Each end of a crawler's sprung track folds on a linkage. This part carries the linkage's fixed hinge and fixes it to the body's end cap.

The datum is the axis of the spring shaft, which runs along the body; "up" is toward the track.
- The shaft's end, 2.47 mm in diameter, slips right through.
- A hinge pin with a 2.47 mm journal turns crosswise, 5.5 mm up. Its links stand 3.8 mm apart.
- The cap's inner face lies 2 mm behind the pin. Its notch is 4.6 mm wide and 4 mm deep along the shaft, with its floor 2.3 mm down and 1.3 mm root radii. A cover closes it 2.5 mm up, level with body plates that stand 5 mm apart.
- A slider stops against the front, 2 mm ahead of the pin.
- The folded track lands on top, 2.25 mm above the pin.
- Leads pass below on both sides.
- Loads: 6 N downward, and 1 N sideways at 45 mm up.
- 60 a year, dry use.

The sideways load decides the fixing: 1 N at 45 mm is 45 Nmm, and it must not tilt the track. A peg that fills the notch takes it without a screw. It is 4.55 mm wide, so it has 0.05 mm of play. Its flanks are straight over 2.6 mm of height, which makes about 17 N on each. The peg does not hold the track dead upright: over that height the play lets it lean 1.1° to either side, or 0.9 mm at 45 mm up, before the flanks bear. As drawn it therefore misses that need: the peg must be milled wider, to a push fit in its notch without play. Its lower corners have 1.5 mm radii, larger than the notch's 1.3, so it stands on the floor and not on the corners.

The rest is a 4 mm slice: a hub 7.2 mm wide round the shaft, narrowing to a 3.6 mm lug that leaves 0.1 mm to each link. The lug ends 2.25 mm above the pin, as the stop for the folded track. The hub's lower corners are cut at 45° for the leads.

I mill it from 6061 from both sides. The crosswise 2.5 mm hole is drilled and reamed in a jig, so that the hinge stands square to the shaft.

The model, in build123d:

```python
"""Hinge block. The origin lies on the shaft's axis, under the pin; Y points up, and Z along the shaft toward the cap."""

from build123d import *

CAP_T = 4
PEG = 4.6
PEG_PLAY = 0.05
PEG_TOP_R = 0.5
PEG_ROOT_R = 1.5
SHAFT_R = 6.5
PIN_R = 12
JOURNAL_D = 2.5  # the middle of a hollow pin, and the ends of a spring shaft
HOLDER_T, HOLDER_W, HOLDER_FOOT, HOLDER_CHINE, HOLDER_SHOULDER = 4, 7.2, 2.7, 0.4, 2.8
HOLDER_LUG_W, HOLDER_HEAD, HOLDER_CORNER, HOLDER_FILLET = 3.6, 2.25, 0.4, 1.5
PIN_RISE = PIN_R - SHAFT_R


def corners_at(sketch, test):
    return [v for v in sketch.vertices() if test(v)]


def holder_outline():
    """Sliders and hinge blocks share it: a hub on the shaft, cut away below for the leads, and a lug for the pin."""
    side, lug = HOLDER_W / 2, HOLDER_LUG_W / 2
    half = [(side - (HOLDER_FOOT - HOLDER_CHINE), -HOLDER_FOOT), (side, -HOLDER_CHINE), (side, HOLDER_SHOULDER - (side - lug)), (lug, HOLDER_SHOULDER), (lug, PIN_RISE + HOLDER_HEAD)]
    with BuildSketch() as outline:
        Polygon(*half, *[(-x, y) for x, y in reversed(half)], align=None)
        fillet(corners_at(outline, lambda v: abs(v.Y - HOLDER_SHOULDER) < 1e-6), HOLDER_FILLET)
        fillet(outline.vertices().group_by(Axis.Y)[-1], HOLDER_CORNER)
    return outline.sketch


def peg_outline():
    """It stands on the floor of its notch, where the track's load presses it."""
    with BuildSketch() as outline:
        Rectangle(PEG - PEG_PLAY, PEG)
        fillet(outline.vertices().group_by(Axis.Y)[0], PEG_ROOT_R)
        fillet(outline.vertices().group_by(Axis.Y)[-1], PEG_TOP_R)
    return outline.sketch


with BuildPart() as block:
    extrude(holder_outline(), HOLDER_T / 2, both=True)
    extrude(Pos(0, 0, HOLDER_T / 2) * peg_outline(), CAP_T)
    with Locations(Plane.YZ * Pos(PIN_RISE, 0)):
        Hole(JOURNAL_D / 2)
    Hole(JOURNAL_D / 2)

result = block.part
```
